Background: a robot's blade hangs on two hinges and must swing through 28° under its own weight, in slurry, with nobody there to grease it. Each hinge needs a bearing between the blade's arm and its pin.

1. The arm is 12 mm thick stainless steel with a 22 mm bore.
2. The pin is a fixed steel shoulder, 15.96 mm in diameter.
3. A lug face lies 3 mm from the arm's inboard side, with at least 34 mm of flat round the pin. Steel must not rub on steel there. Leave 1 mm of side play for welding errors.
4. On the outboard side the arm has 2 mm to the next lug, and nothing may stick out into that gap.
5. Worst load: 2.9 kN across the pin, as a single blow.
6. 600 a year.

Acetal runs dry against steel, barely swells and turns cleanly, so a plain flanged bush from acetal rod needs no grease.

The body is 22.09 mm in diameter and 12 mm long. It presses into the arm with 0.09 mm of interference and ends flush on the outboard side. On the inboard side a flange 2 mm thick and 30 mm across takes up two of the three millimetres, which leaves the 1 mm of play. It rubs on the lug's flat, so the arm never does.

The bore is 16.3 mm. Pressing the bush in closes it by up to about 0.09 mm, and that still leaves about 0.25 mm round the pin. The blade has only its weight to bring it down, so I prefer a loose hinge to a tight one.

Under the blow the bore sees 2,900/(16 × 13) = 14 MPa, which acetal stands easily. Chamfers lead in both the bush and the pin.

The model, in build123d:

```python
"""Hinge bush."""

from build123d import *

ARM_T = 12
PIN_D = 16
BUSH_D = 22
BUSH_FLANGE = 2
BUSH_L = ARM_T + BUSH_FLANGE
BUSH_OUT, BUSH_IN = [(BUSH_D + 0.09, ARM_T, 0.5), (30, BUSH_L, 0.3)], [(PIN_D + 0.3, BUSH_L, 0.5)]


def steps(start, rows, bore=False):
    """Corners (diameter, z) of a turned surface from rows of diameter, end and chamfer."""
    points, way = [], -1 if bore else 1
    for k, (d, end, chamfer) in enumerate(rows):
        before, after = (j in (-1, len(rows)) or way * (d - rows[j][0]) > 0 for j in (k - 1, k + 1))
        points += [(d - 2 * way * chamfer, start), (d, start + chamfer)] if chamfer and before else [(d, start)]
        points += [(d, end - chamfer), (d - 2 * way * chamfer, end)] if chamfer and after else [(d, end)]
        start = end
    return points


def half_section(start, outside, inside=None):
    bore = steps(start, inside, True) if inside else [(0, start), (0, outside[-1][1])]
    with BuildSketch(Plane.XZ) as section:
        Polygon(*[(d / 2, z) for d, z in steps(start, outside) + bore[::-1]], align=None)
    return section.sketch


with BuildPart() as part:
    revolve(half_section(0, BUSH_OUT, BUSH_IN), Axis.Z)

result = part.part
```
